Where the lead leaves a small servo, tugs and bending must not reach the solder joints inside. Design the piece that sits there.

Datum: the lead's centre at the case's outer face. The lead is a flat ribbon of three 1.5 mm cores, 4.5 x 1.5 mm. The opening is 6.6 x 3.3 mm with 0.5 mm corner radii, in a wall 1.1 mm thick, and is split at mid height between two shells that are screwed together. Inside, the floor lies 2.4 mm below the lead's centre, and there is 8.7 mm of free width. Outside, keep within 6 mm of the wall.

The lead is threaded through before its wires are soldered. Oil, damp air, 0 to 55 °C; 300,000 a year.

The shells close on this piece, so I let them do the gripping. The neck is 6.9 x 3.6 mm, 0.15 mm oversize all round; screwing the case shut squeezes it onto the ribbon and fills the opening. That needs a soft material that stands oil, so it is moulded in NBR rubber, round a blade that forms the 4.5 x 1.5 mm slot.

A flange on each side of the wall, 8.2 x 4.6 x 1 mm, keeps it from being pulled out or pushed in. The inner one clears the floor by 0.1 mm. The neck is 1.2 mm long for the 1.1 mm wall, so the flanges slip over it without force.

Outside, a boot goes on for 3.8 mm and tapers from 7.2 to about 6.5 mm in width, so the lead bends over some length instead of at the wall's edge. In all it stands 4.8 mm out. How hard a pull the squeeze holds is to be tested.

CAD program (CadQuery, mm):

```python
"""Strain relief. Along y, with the case's outer face at y = 0."""

import cadquery as cq

WALL = 1.1
BLEND_R = 0.25
END_PLAY = 0.1
CORE_D = 1.5
NECK_W, NECK_H, FLANGE_W, FLANGE_H, FLANGE_T = 6.6, 3.3, 8.2, 4.6, 1.0
NECK_SQUEEZE = 0.15  # all round: the shells close the neck on the lead
BOOT_W, BOOT_H, BOOT_L, BOOT_TAPER, BOOT_R = 7.2, 3.9, 3.8, 5, 0.5


def rounded_rect(width, height, radius):
    return cq.Sketch().rect(width, height).vertices().fillet(radius)


neck = (
    cq.Workplane("XZ")
    .placeSketch(rounded_rect(NECK_W + 2 * NECK_SQUEEZE, NECK_H + 2 * NECK_SQUEEZE, BOOT_R + NECK_SQUEEZE))
    .extrude(WALL + END_PLAY)
)

flange = rounded_rect(FLANGE_W, FLANGE_H, BOOT_R)
inner_flange = cq.Workplane("XZ", origin=(0, -WALL - END_PLAY, 0)).placeSketch(flange).extrude(FLANGE_T)
outer_flange = (
    cq.Workplane("XZ", origin=(0, FLANGE_T, 0))
    .placeSketch(flange)
    .extrude(FLANGE_T)
    .faces(">Y")
    .edges()
    .fillet(BLEND_R)
)

# ZX has its normal along +y, so the boot's height comes first
boot = (
    cq.Workplane("ZX", origin=(0, FLANGE_T, 0))
    .placeSketch(rounded_rect(BOOT_H, BOOT_W, 2 * BOOT_R))
    .extrude(BOOT_L, taper=BOOT_TAPER)
    .faces(">Y")
    .edges()
    .fillet(BLEND_R)
)

lead_slot = cq.Workplane("XZ").slot2D(3 * CORE_D, CORE_D).extrude(FLANGE_T + BOOT_L, both=True)

result = neck.union(inner_flange).union(outer_flange).union(boot).cut(lead_slot)
```
